On a driverless cart this upright carries the control head, houses ten distance sensors and hides their cables, which are fitted from behind. With x from the cart's front wall and z from the floor, it starts above the deck at z = 330 round a base 135 mm wide, where three M5 screws enter each side at x = 8, 66 and 124, z = 358; the head rests on a plane rising rearward at 38° through x = -10, z = 907, and a load tray begins at x = 156. Each side has five sensors at x = 18, from z = 438 to 870 every 108 mm, with two 15.8 mm cans 26 mm apart vertically and M2.5 screws 8.5 mm before and behind; a person may push the head with 150 N at z = 1,135.

Access from behind rules out a closed tube, so I roll a U from one laser-cut blank. Its front is a half round of 70 mm outside radius, and the flat sides give the sensors an even seat. The inside is 136 mm wide, which leaves 0.5 mm for a shim at each side of the base.

The upper part is 140 mm deep. The rear base screws lie at x = 124, so the sides flare on a 600 mm radius to x = 138 at the foot.

At z = 660, where the flare ends, the push gives 150 × 475 = 71,000 N mm. The section has about 1.4 million mm⁴ and its edge is 83 mm from the neutral axis, so bending causes only 4 MPa. Twist is the weak side of an open U. That is why I take 2 mm DC01 steel: it is three times as stiff as aluminium, and it welds easily to the plates at both ends. A push on the head's corner remains to be tested.

The model, in CadQuery:

```python
"""Column shell."""

from math import cos, radians, sin, tan
import cadquery as cq

SIDES = (-1, 1)  # left, right
CLEAR = {2.5: 2.9, 3: 3.4, 4: 4.5, 5: 5.5, 6: 6.6, 8: 9}  # clearance holes
SKIN = 2
NOSE_X = -10
DECK_Z = 330
COLUMN_R, COLUMN_BACK, FLARE_Z, FLARE_R, FLARE_ANGLE = 70, 60, 660, 600, 29.5
COLUMN_Z = DECK_Z + 0.5
COLUMN_FOOT_X = COLUMN_BACK + FLARE_R * (1 - cos(radians(FLARE_ANGLE)))
COLUMN_IN = COLUMN_R - SKIN
COLUMN_SCREWS = [(x, 358) for x in (8, 66, 124)]
SONAR_X, SONAR_ZS = 18, range(438, 871, 108)
SONAR_PITCH = 26
SONAR_HOLE = 16.5
SONAR_SCREW = 8.5
SONAR_CANS = [(SONAR_X, z + s * SONAR_PITCH / 2) for z in SONAR_ZS for s in SIDES]
SONAR_POSTS = [(SONAR_X + s * SONAR_SCREW, z) for z in SONAR_ZS for s in SIDES]
HEAD_AT, HEAD_TILT = (61, 0, 1115), 38
HEAD_D = 120
TILT_C, TILT_S = cos(radians(HEAD_TILT)), sin(radians(HEAD_TILT))
SIDE = "XZ"


def holes(points, d):
    """Cylinders across the whole column, for holes in both flanks."""
    return cq.Workplane(SIDE).pushPoints(points).circle(d / 2).extrude(COLUMN_R, both=True)


FLARE_KNEE = FLARE_Z - FLARE_R * sin(radians(FLARE_ANGLE))
FLARE_MID = (COLUMN_BACK + FLARE_R * (1 - cos(radians(FLARE_ANGLE / 2))),
             FLARE_Z - FLARE_R * sin(radians(FLARE_ANGLE / 2)))
HEAD_BACK_X, HEAD_BACK_Z = HEAD_AT[0] + HEAD_D * TILT_S, HEAD_AT[2] - HEAD_D * TILT_C


def head_back_z(x):
    return HEAD_BACK_Z + (x - HEAD_BACK_X) * TILT_S / TILT_C


# Rounded front, cut off along the back of the head
front_x = NOSE_X - 2 * COLUMN_R
front_side = (
    cq.Workplane(SIDE)
    .polyline([(front_x, COLUMN_Z), (NOSE_X, COLUMN_Z),
               (NOSE_X, head_back_z(NOSE_X)), (front_x, head_back_z(front_x))])
    .close()
    .extrude(2 * COLUMN_R, both=True)
)
front = (
    cq.Workplane("XY", origin=(NOSE_X, 0, COLUMN_Z))
    .circle(COLUMN_R)
    .extrude(HEAD_AT[2] - COLUMN_Z)
    .intersect(front_side)
)
part = cq.Workplane(obj=front.faces("%CYLINDER").val().thicken(-SKIN))

# Flat flanks with the flared back edge
for s in SIDES:
    flank = (
        cq.Workplane(SIDE, origin=(0, s * COLUMN_IN, 0))
        .moveTo(NOSE_X, COLUMN_Z)
        .lineTo(COLUMN_FOOT_X, COLUMN_Z)
        .lineTo(COLUMN_FOOT_X, FLARE_KNEE)
        .threePointArc(FLARE_MID, (COLUMN_BACK, FLARE_Z))
        .lineTo(COLUMN_BACK, head_back_z(COLUMN_BACK))
        .lineTo(NOSE_X, head_back_z(NOSE_X))
        .close()
        .extrude(-s * SKIN)
    )
    part = part.union(flank)

# Screws and openings for ultrasonic modules
part = (
    part.cut(holes(COLUMN_SCREWS, 6))
    .cut(holes(SONAR_CANS, SONAR_HOLE))
    .cut(holes(SONAR_POSTS, CLEAR[2.5]))
)

result = part
```
